- Job: one of two equal ribs, upper and lower, that stiffen the frame of a gripping clamp.
- Datum: inner face of the frame's back, at the middle of its length; depth goes forward.
- Back: flat bar, 12 mm thick, 100 mm high, 464 mm long.
- End plates: inner faces at −222 and +198.5 mm along the back, 149 mm deep. The fixed jaw sits on the far (+) one.
- Between the ribs: a cylinder and the roots of the jaws, which take the heights from 6 to 88 mm up the back; the ribs have only 6 mm below and 12 mm above for themselves.
- An air fitting, 22 mm across, rises past the upper rib at +166 mm along, 103 mm deep.
- Load: gripping bends the far corner open with 320 N·m.
- 120 a year.

Alone, the 12 mm back would bend like a strip: 320,000 / 2,400 = 133 MPa, and the jaws would spread. Two ribs turn it into a channel. With 5 mm ribs, 56 mm deep, the stress falls to 320,000 / 11,800 = 27 MPa, and the frame is about 40 times stiffer than the bar.

The rib is a flat outline, so it is laser-cut from 5 mm S235. That thickness fits the 6 mm left below the fixed jaw.

It fills the whole length between the end plates, 420.5 mm, and is welded to them and to the back. Over the lower rib only 6 − 5 = 1 mm is left under the fixed jaw, and a fillet weld there would keep the jaw off the far end plate. So the lower rib's far end is ground to a 3 mm bevel on its underside, and welded to that plate from below only. At the far corner, where the jaw's moment enters, it widens to 98 mm over the last 78 mm and so braces the end plate.

The widening slopes and starts with a 40 mm radius. At full depth it would hit the air fitting; as it is, the rib is about 83 mm deep there and stays clear. The same outline serves above and below.

The part in CadQuery (millimetres):

```python
"""Clamp rib."""

import cadquery as cq

CLAMP_L = 464
CLAMP_T = 15
NEAR_END_T = 10
CLAMP_RIB, CLAMP_RIB_T, HAUNCH = 56, 5, (98, 78)  # two ribs make a channel of the back, and reach out along the far end
GRIP_STROKE = 100
GRIP_BODY = 221
GRIP_WH = 37
JAW_Y = (GRIP_BODY + GRIP_WH + GRIP_STROKE + CLAMP_T) / 2  # inner faces of the blades, open
JAW_T = 12


near, far, (reach, length) = NEAR_END_T - CLAMP_L / 2, JAW_Y + JAW_T, HAUNCH
rib = (
    cq.Workplane("XY")
    .polyline([(0, near), (0, far), (-reach, far), (-reach, far - 6), (-CLAMP_RIB, far - length), (-CLAMP_RIB, near)])
    .close()
    .extrude(CLAMP_RIB_T)
    .edges("|Z")
    .edges(cq.selectors.NearestToPointSelector((-CLAMP_RIB, far - length, CLAMP_RIB_T / 2)))
    .fillet(40)
)

result = rib
```
